A polyamide gripper finger is screwed to a hardened steel jaw, and its screw preload must not rest on the plastic. This bush, at the screw nearer the workpiece, carries the preload, centres the finger and holds it down.

Heights from the jaw's top: the jaw has a 10 H7 seat, 2.5 mm deep with a 0.3 mm lead-in, above an M6 thread. The finger has a recess 13.2 mm wide and 3 mm high, then a plain 10 mm pilot bore up to 5 mm, then an M10 x 1.25 thread. At 20.5 mm a 10.5 mm way for the screw's head begins. The M6 x 30 screw should reach 9 mm into the jaw.

The screw is tightened to 10 kN. Gripping lifts the bush with up to 0.9 kN and tips it with 18 N m. The bush stays in the finger when fingers are changed. Quantity 3,000 a year.

All the preload passes through a thin sleeve, so the material is 42CrMo4, turned and threaded from bar in one chucking and blackened.

The top is at 21 mm, 0.5 mm proud of the plastic, so the screw's head lands on steel. That end face, from 6.4 to 8.6 mm across, is 26 mm² and sees 385 MPa at 10 kN, too much for mild steel.

A flange 13 mm wide and 3 mm thick stands on the jaw and fills the height of the finger's recess. Under the preload it stays shut up to about 24 N m. Below it a 9.98 mm spigot, 2.3 mm long, centres the bush without touching the seat's floor. The 0.3 mm radius at the spigot's root fits within the seat's lead-in.

Up to 5 mm the shank stays plain and centres the finger by its pilot bore. From there up, the M10 x 1.25 thread spreads the 0.9 kN lift over a long stretch of polyamide. A 6.35 mm hexagon, broached from the spigot end, lets a 1/4 inch bit drive the bush home.

The model, in CadQuery:

```python
"""Long bush. z = 0 lies on the jaw; the spigot hangs below it."""

import math

import cadquery as cq

M10_FINE = (10, 1.25, 8.8)
LEAD_IN = 0.3
BUSH_D = 9.98
BUSH_BORE = 6.4
FLANGE_D = 13
LONG_BUSH_H = 21
SPIGOT_L = 2.3
BUSH_TIP = 0.7
LONG_FLANGE_H, SPIGOT_ROOT_R = 3, 0.3  # its flange passes the screw's preload to the jaw, and the seat's lead-in clears the radius
BUSH_KEY, BUSH_KEY_DEPTH = 6.35, 5  # driven home by a 1/4 inch hexagon bit

spigot, shank, flange = BUSH_D / 2, M10_FINE[0] / 2, FLANGE_D / 2
bush = (
    cq.Workplane("XZ")
    .moveTo(0, -SPIGOT_L)
    .lineTo(spigot - LEAD_IN, -SPIGOT_L)
    .lineTo(spigot, LEAD_IN - SPIGOT_L)
    .lineTo(spigot, -SPIGOT_ROOT_R)
    .tangentArcPoint((SPIGOT_ROOT_R, SPIGOT_ROOT_R), relative=True)
    .lineTo(flange, 0)
    .lineTo(flange, LONG_FLANGE_H)
    .lineTo(shank, LONG_FLANGE_H)
    .lineTo(shank, LONG_BUSH_H - BUSH_TIP)
    .lineTo(shank - BUSH_TIP, LONG_BUSH_H)
    .lineTo(0, LONG_BUSH_H)
    .close()
    .revolve(360, (0, 0), (0, 1))
    .faces(">Z")
    .workplane()
    .hole(BUSH_BORE)
)
key = (
    cq.Workplane("XY", origin=(0, 0, -SPIGOT_L))
    .polygon(6, BUSH_KEY / math.cos(math.pi / 6))
    .extrude(BUSH_KEY_DEPTH)
)

result = bush.cut(key)
```
